The hub carries a robot's upper arm on its shoulder bearing and turns it from the reducer's flexible cup. Distances run along the axis from the arm's seat.

- Arm: 110 mm centring bore, 3 mm deep; eight M10 screws on an 84 mm circle from 22.5°; an 8 mm dowel on the same circle at 0°.
- Shaft seal for a 110 mm shaft, from 6 to 18 mm.
- Crossed roller bearing, bore 100 mm, from 20 to 40 mm. A separate ring with a 66 mm bore clamps it from the far side with eight M5 screws on an 84 mm circle.
- Cup: 32 mm bore, 64 mm boss, eight M6 screws on a 50 mm circle. A friction shim 0.15 mm thick lies under it, with its near face at 54.25 mm.
- Peak torque 640 N m, reversing; grease on the gear side.
- 400 hubs a year.

Seal, bearing and cup all need true diameters on one axis, so the hub is turned from 42CrMo4 and its seats are ground.

The diameters step down toward the gear: 109.9 mm for arm and seal, 100 mm for the bearing, 65.96 mm for the clamp ring and a 31.98 mm pilot for the cup. Bearing, clamp ring and cup all slide on from the gear's end. The bearing's seat stops at 39.8 mm, 0.2 mm short of the bearing's far side, so the ring clamps the bearing and not the hub.

A grinding wheel can't leave a sharp corner at the foot of the cup's pilot. On a plain pilot the shim's 32 mm bore would have only 0.01 mm of room all round, so it would ride up on the wheel's radius and not lie flat. An undercut therefore clears that corner, 1 mm wide and 0.3 mm deep in the pilot's foot and the same in the face beside it; in the face alone it would leave the wheel's radius standing on the pilot. The shim has 0.31 mm of room all round there, and as a flat ring it needs no closer centring. Of the pilot's 3.15 mm, the undercut and the 0.5 mm chamfer at its end leave 1.65 mm to centre the cup.

Eight M10 screws at about 27 kN and a friction of 0.15 hold 8 × 27,000 × 0.15 × 0.042 = 1,360 N m, twice the peak. Their threads are 19 mm deep.

A pocket 60 mm in diameter and 30 mm deep in the arm's end saves about 0.7 kg.

CAD program (FreeCAD, mm):

```python
"""Shoulder output hub. The arm's seat is at z = -83, and +z points to the gear; z = 0 is where the reducer's circular spline stands."""

import math
import FreeCAD as App
import Part
from FreeCAD import Vector

PLAY, BIG_PLAY = 0.04, 0.1  # comes off a pilot, and off one of over 100 mm
FIT = 0.02  # the play of a pilot that centres gears
PINCH = 0.2  # gap under a ring that clamps a bearing
LEAD_IN = 0.5
PITCH = {5: 0.8, 6: 1, 10: 1.5}
SHIM = 0.15  # friction shims under the flexsplines
UNDERCUT = (1, 0.3)  # width and depth, in a ground pilot's foot and in the face beside it: room for the wheel's radius
Z = Vector(0, 0, 1)


def around(z, pcd, count, start=0):
    """Points on a bolt circle round the Z axis, evenly spaced."""
    angles = [math.radians(start + 360 * k / count) for k in range(count)]
    return [Vector(pcd / 2 * math.cos(a), pcd / 2 * math.sin(a), z) for a in angles]


def blind_hole(point, out, d, depth, core, run_on):
    """What the tools take away: the full diameter, then the core drill's run-on and its point."""
    into = out * -1
    full = Part.makeCylinder(d / 2, depth + 1, point + out, into)
    drill = Part.makeCylinder(core / 2, run_on, point + into * depth, into)
    tip = Part.makeCone(core / 2, 0, 0.18 * core, point + into * (depth + run_on), into)
    return full.multiFuse([drill, tip]).removeSplitter()


def tapped(points, out, m, depth):
    return [blind_hole(p, out, m, depth, m - PITCH[m], 2 * PITCH[m]) for p in points]


def reamed(points, out, d, depth):
    return [blind_hole(p, out, d, depth, d - 0.2, 1) for p in points]


# Strain wave component set: the circular spline stands on z = 0, the cup hangs below
cup_width, cup_length, hub_rise = 17, 53, 7.4
cup_boss, cup_bore = 64, 32
boss_pcd, boss_screws, cup_screw = 50, 8, 6
low = hub_rise + cup_width - cup_length

bearing_bore, bearing_width = 100, 20
seal_bore = 110
SHOULDER_SPLINE_Y = 20
SHOULDER_BEARING_Y = -43
DRUM_Y = (-191, -60)
HUB_PILOT = 3  # each output hub reaches so far into its link
SHOULDER_HUB_PCD = 84

face_z = DRUM_Y[1] - HUB_PILOT - SHOULDER_SPLINE_Y  # the hub's face against the link
bearing_z = SHOULDER_BEARING_Y - SHOULDER_SPLINE_Y  # the bearing's outer side
hub_screw, dowel = 10, 8
pocket, deep = 60, 30
clamp_pcd, clamp_screw = 84, 5
clamp_face = bearing_z + bearing_width - PINCH

d = seal_bore - BIG_PLAY
nose = cup_boss + 2 - PLAY
edge = LEAD_IN

# The shaft's end carries a flexspline on its friction shim: face, undercut and pilot
pilot, seat = cup_bore - FIT, low - SHIM
wide, undercut = UNDERCUT
top = low + 3

# The turned section, (diameter, z) anticlockwise, with a chamfer on each square outside corner
steps = [
    (0, face_z + deep),
    (pocket, face_z + deep),
    (pocket, face_z + edge),
    (pocket + 2 * edge, face_z),
    (d - 2 * edge, face_z),
    (d, face_z + edge),
    (d, bearing_z - edge),
    (d - 2 * edge, bearing_z),
    (bearing_bore, bearing_z),
    (bearing_bore, clamp_face - edge),
    (bearing_bore - 2 * edge, clamp_face),
    (nose, clamp_face),
    (nose, seat - edge),
    (nose - 2 * edge, seat),
    (pilot + 2 * wide, seat),
    (pilot + 2 * wide, seat - undercut),
    (pilot - 2 * undercut, seat - undercut),
    (pilot - 2 * undercut, seat + wide),
    (pilot, seat + wide),
    (pilot, top - edge),
    (pilot - 2 * edge, top),
    (0, top),
]
points = [Vector(diameter / 2, 0, z) for diameter, z in steps]
half_section = Part.Face(Part.makePolygon(points + points[:1]))
piece = half_section.revolve(Vector(0, 0, 0), Z, 360)

cuts = tapped(around(face_z, SHOULDER_HUB_PCD, 8, 22.5), -Z, hub_screw, 1.5 * hub_screw + 4)
cuts += reamed(around(face_z, SHOULDER_HUB_PCD, 1), -Z, dowel, 10)
cuts += tapped(around(clamp_face, clamp_pcd, 8), Z, clamp_screw, 2 * clamp_screw + 1)
cuts += tapped(around(seat, boss_pcd, boss_screws), Z, cup_screw, 2.5 * cup_screw)

result = piece.cut(cuts)
Part.show(result)
```
